The neck is the top 195.5 mm of a buoy's watertight battery well, between a tube of 400 mm bore and 3.4 mm wall below and a hatch flange of the same bore above. Heights are from its lower edge. Three flat cable plates, 80 mm wide, 116 mm high and 9.5 mm thick, sit in its wall at -90, 30 and 150°, centred at 96 mm, their inner faces 195.9 mm from the axis. A collar surrounds it at 172 to 180 mm and carries three lifting eyes, 265 mm from the axis at -30, 90 and 210°, each pulling up to 3.2 kN; gussets 140 mm high stand under the collar at those angles. Spray and damp air reach it. Build rate: 30 a year.

Both neighbours have a 400 mm bore, so the neck continues the tube: 316 sheet, 3.42 mm thick, which welds to them without a step. The blank is laser-cut flat, with each window's piece left in on small tabs, as open windows, 59% of the height, would let the sheet kink there in the rolls. It is then rolled and welded along one seam, whose bead can lie between two windows, and the pieces are cut out last.

Each window is 116.2 mm high and 80.2 mm wide at the bore, 0.1 mm clear of its plate. Its sides are radial, so the gap widens outward and gives the weld a small groove. Above and below the windows, 41 and 38 mm of wall remain as closed hoops.

The windows take 23° each and leave 81% of the wall. Even all three eyes at 3.2 kN, 9.6 kN over about 3,500 mm², make only 2.7 MPa. The eyes' pull enters midway between windows, where the wall is whole. There the gussets spread its 62 mm lever over 140 mm of height. That lever isn't in the 2.7 MPa: its 198 N m pushes and pulls on the wall with up to 61 N/mm at a gusset's ends, and bends the 3.42 mm sheet far harder. This bending is still to be worked out, as a shell under a local load, before the neck is made; the eyes get a proof lift before use.

CAD program (build123d, mm):

```python
"""Well neck."""

from math import asin, cos, degrees, radians, sin
from build123d import *

def sind(angle):
    return sin(radians(angle))


def cosd(angle):
    return cos(radians(angle))


def turned(x, y, angle):
    return x * cosd(angle) - y * sind(angle), x * sind(angle) + y * cosd(angle)


UP = (Align.CENTER, Align.CENTER, Align.MIN)
SHELL = 3.42
LOBES = (-90, 30, 150)
WELL_BORE_R = 200
WELL_R = WELL_BORE_R + SHELL
HATCH_Z, HATCH_R = 1500, 240
FLANGE_T, NECK_Z = 14.5, 1290  # the flange is faced and grooved on the well's short neck, after all that is welded to it
WELL_NECK_H = HATCH_Z - FLANGE_T - NECK_Z
GLAND_PLATE_W, GLAND_PLATE_H, GLAND_PLATE_Z, WINDOW_GAP = 80, 116, 1386, 0.1
WINDOW_ANGLE = degrees(asin((GLAND_PLATE_W / 2 + WINDOW_GAP) / WELL_BORE_R))


def tube(radius, wall, height):
    with BuildPart() as part:
        Cylinder(radius, height, align=UP)
        Cylinder(radius - wall, height, align=UP, mode=Mode.SUBTRACT)
    return part.part


with BuildPart() as part:
    add(tube(WELL_R, SHELL, WELL_NECK_H))
    for lobe in LOBES:
        with BuildSketch(Plane.XY.offset(GLAND_PLATE_Z - NECK_Z)):
            Polygon((0, 0), turned(HATCH_R, 0, lobe - WINDOW_ANGLE), turned(HATCH_R, 0, lobe + WINDOW_ANGLE), align=None)
        extrude(amount=GLAND_PLATE_H / 2 + WINDOW_GAP, both=True, mode=Mode.SUBTRACT)

result = part.part
```
